Four of these conductors, in parallel, carry the current of a 40 A fuse link for 24 kV, 50 Hz, and melt to clear a fault. They lie on one ceramic core, 90° apart, and packed in quartz sand.

- Core: eight straight ribs, 45° apart, with tips rounded to 0.8 mm on a 26.9 mm circle. Between the ribs its root is 20.5 mm across.
- Terminals: a copper shell, 25 mm outside, at each end of the core. The shells' facing rims are 203 mm either side of the core's middle.
- Carry 10 A each for years, at about 150 °C, and lose under 30 W each.
- Raise more than 19.6 kV as the arcs start. A short arc in sand gives roughly 100 V.
- Let sand reach both faces wherever an arc starts.
- Make 120,000 a year.

At 100 V an arc, 19.6 kV needs 196 arcs in series. With holes 3.8 mm apart, a straight ribbon between the shells has room for only 406/3.8 = 106. This one is wound 10.5 turns at a 38.5 mm lead: 84 spans of three holes give 252 necks and about 25 kV.

It is fine silver, because narrow copper necks would oxidise over years at 150 °C. The strip is 1.8 x 0.08 mm, punched with 1.2 mm holes and bent over the ribs. Each neck keeps 0.6 x 0.08 = 0.048 mm², a third of the strip, so it melts first. At 10 A that is 210 A/mm². The loss is estimated at 25 W hot, still to be tested.

The holes end 0.8 mm short of the bends, so every neck hangs between ribs, with up to 2.2 mm of sand behind it. The straight spans lie 12.5 mm from the axis, level with the shells. Each end therefore meets its shell at a tangent, and runs on 2.5 mm for the weld.

CAD program (CadQuery, mm):

```python
"""Element. Perforated ribbon: straight from rib to rib, bent over each, and tangent to a shell at both ends."""

import cadquery as cq
from math import cos, hypot, radians, sin

RIBS = 8
RIB_R = 0.8
SHELL_D = 25
RIBBON_W = 1.8
RIBBON_T = 0.08
LEAD, BAYS, RIBBON_LAP = 38.5, 84, 2.5  # a bay is the span from rib to rib
BAY_HOLES, RIBBON_HOLE = 3, 1.2
RIB_ANGLE = 360 / RIBS
RIB_CIRCLE_R = (SHELL_D / 2 - RIB_R) / cos(radians(RIB_ANGLE / 2))
SPAN = 2 * RIB_CIRCLE_R * sin(radians(RIB_ANGLE / 2))
BAY_ROUND, BAY_RISE = SPAN + radians(RIB_ANGLE) * (RIB_R + RIBBON_T / 2), LEAD / RIBS
BAY_L, SLOPE = hypot(BAY_ROUND, BAY_RISE), BAY_RISE / BAY_ROUND
RIBBON_H = RIBBON_W * BAY_L / BAY_ROUND


def strip(start, end):
    """Outline of the flat ribbon between two upright ends."""
    return (
        cq.Workplane("YZ", origin=(SHELL_D / 2, 0, 0))
        .polyline([
            (start, start * SLOPE - RIBBON_H / 2),
            (end, end * SLOPE - RIBBON_H / 2),
            (end, end * SLOPE + RIBBON_H / 2),
            (start, start * SLOPE + RIBBON_H / 2),
        ])
        .close()
    )


holes = [(k - (BAY_HOLES - 1) / 2) / BAY_HOLES for k in range(BAY_HOLES)]
span = (
    strip(-SPAN / 2, SPAN / 2)
    .pushPoints([(k * BAY_ROUND, k * BAY_RISE) for k in holes])
    .circle(RIBBON_HOLE / 2)
    .extrude(RIBBON_T)
    .val()
)

section = cq.Workplane("XZ").center((SHELL_D + RIBBON_T) / 2, 0).rect(RIBBON_T, RIBBON_H).val()
rib, rise = cq.Location((SHELL_D / 2 - RIB_R, SPAN / 2, SPAN / 2 * SLOPE)), BAY_RISE - SPAN * SLOPE
stations = [
    rib
    * cq.Location((0, 0, rise * k / 4), (0, 0, 1), RIB_ANGLE * k / 4)
    * cq.Location((RIB_R - SHELL_D / 2, 0, 0))
    for k in range(5)
]
bend = cq.Solid.makeLoft([section.moved(station) for station in stations])

tail = strip(-SPAN / 2, RIBBON_LAP * BAY_ROUND / BAY_L).extrude(RIBBON_T).val()

bays = [
    cq.Location((0, 0, n * BAY_RISE), (0, 0, 1), n * RIB_ANGLE)
    for n in (k - (BAYS + 1) / 2 for k in range(BAYS + 2))
]
turn = cq.Location((0, 0, 0), (1, 0, 0), 180)
pieces = [
    *[span.moved(bay) for bay in bays[1:-1]],
    *[bend.moved(bay) for bay in bays[:-1]],
    tail.moved(bays[-1]),
    tail.moved(turn * bays[-1]),
]
element = pieces[0].fuse(*pieces[1:]).clean()

result = cq.Workplane(obj=element)
```
